Two of these brackets join a drone's rotor hub to the two rails of its landing gear. Datum: the point midway between the rails, on their axes' level.
- Rails: 12 mm tubes, running fore and aft at x = ±39.5 mm. The bracket must neither slide nor turn on them. Under it, a bonded aluminium plug fills each tube.
- Hub: its flat underside lies 18.5 mm above the datum, with M3 screws coming down at x = ±12.
- A rod to the other bracket meets this one at x = 0, 1 mm above the datum, held by an M3 screw along the rails.
- On one of the two brackets, sleeves 15 mm across press on the face round each rail.
- A plate passes 11 mm below the rails' axes, with an opening at least 15 mm wide under each rail.
- Touchdown: 74 N per bracket, from the hub down to the rails.
- 600 a year.

On landing the hub presses on the bracket's top. Taken at the hub screws, 27.5 mm inboard of each rail, 37 N a side makes the bracket a short beam under 1.0 N m. Milling it from 8 mm aluminium 6061-T6 plate suits 600 a year and leaves enough thickness for M3 threads in its edges.

A 10 mm deep beam joins two rings, each 19 mm across. They give the 15 mm sleeves a full face and stay 1.5 mm above the level of the plate below. A set screw from the outer side of each ring fixes the rail in its 12.1 mm bore.

Above the beam a 66 mm wide top bears on the hub. Three large and six small windows take out metal, but solid webs stay under the hub screws, whose threads are 7 mm deep. A 3.3 mm hole in the middle passes the rod's screw.

The model, in CadQuery:

```python
"""Gear bracket, lying flat: y is up, and z runs along the rails from one face. From the middle between the rails; its top edge bears on the hub's underside."""

import cadquery as cq

M3, M3_CORE, M3_CLEAR = 3, 2.5, 3.3
BLOCK_TAP = 7
TAP_RUN_OUT = 1.5
SHEET = 2  # thickness of the hub's bottom plate
ARM_Z = 293.5
HUB_GAP = 20
HUB_BOTTOM = ARM_Z - HUB_GAP / 2 - SHEET
RAIL_X = 39.5
RAIL_Z = 263
RAIL_D = 12
BRACKET_T = 8
BRACKET_RING = 19
BRACKET_TOP = 66
BRACKET_SCREW_X = 12
BRACKET_TRUSS, BRACKET_WINDOW, BRACKET_WINDOW_XS = 10, 5.5, (8.5, 16, 23.5)
TIE_RISE = 1


def both(points):
    return [(s * x, y) for x, y in points for s in (-1, 1)]


def tapped(points, depth):
    """The room of blind M3 holes, down from the top edge."""
    plane = cq.Workplane("XZ", origin=(0, top, BRACKET_T / 2))
    thread = plane.pushPoints(points).circle(M3 / 2).extrude(depth)
    core = (
        cq.Workplane("XZ", origin=(0, top, BRACKET_T / 2))
        .pushPoints(points)
        .circle(M3_CORE / 2)
        .extrude(depth + TAP_RUN_OUT)
    )
    return thread.union(core)


def windows(points, width, height, radius):
    return (
        cq.Workplane("XY")
        .pushPoints(points)
        .rect(width, height)
        .extrude(BRACKET_T)
        .edges("|Z")
        .fillet(radius)
    )


top = HUB_BOTTOM - RAIL_Z
beam = TIE_RISE + BRACKET_TRUSS / 2
rails = both([(RAIL_X, 0)])

bracket = (
    cq.Workplane("XY")
    .center(0, TIE_RISE)
    .rect(2 * RAIL_X, BRACKET_TRUSS)
    .extrude(BRACKET_T)
    .union(cq.Workplane("XY").center(0, top / 2).rect(BRACKET_TOP, top).extrude(BRACKET_T))
    .union(cq.Workplane("XY").pushPoints(rails).circle(BRACKET_RING / 2).extrude(BRACKET_T))
    .edges("|Z")
    .filter(lambda e: abs(e.Center().x) < RAIL_X - 1 and e.Center().y < top - 1)
    .fillet(2)
)

bracket = (
    bracket
    .cut(cq.Workplane("XY").pushPoints(rails).circle(RAIL_D / 2 + 0.05).extrude(BRACKET_T))
    .cut(windows(both([(x, TIE_RISE) for x in BRACKET_WINDOW_XS]), BRACKET_WINDOW, BRACKET_WINDOW, 1.6))
    .cut(
        windows(
            [(x, (beam + top) / 2 - 0.5) for x in (0, 1 - 2 * BRACKET_SCREW_X, 2 * BRACKET_SCREW_X - 1)],
            14, 7, 2,
        )
    )
    .cut(cq.Workplane("XY").center(0, TIE_RISE).circle(M3_CLEAR / 2).extrude(BRACKET_T))
    .cut(tapped(both([(BRACKET_SCREW_X, 0)]), BLOCK_TAP))
)
for s in (-1, 1):
    bracket = bracket.cut(
        cq.Workplane("YZ", origin=(s * RAIL_X, 0, BRACKET_T / 2))
        .circle(M3 / 2)
        .extrude(s * BRACKET_RING)
    )

result = bracket
```
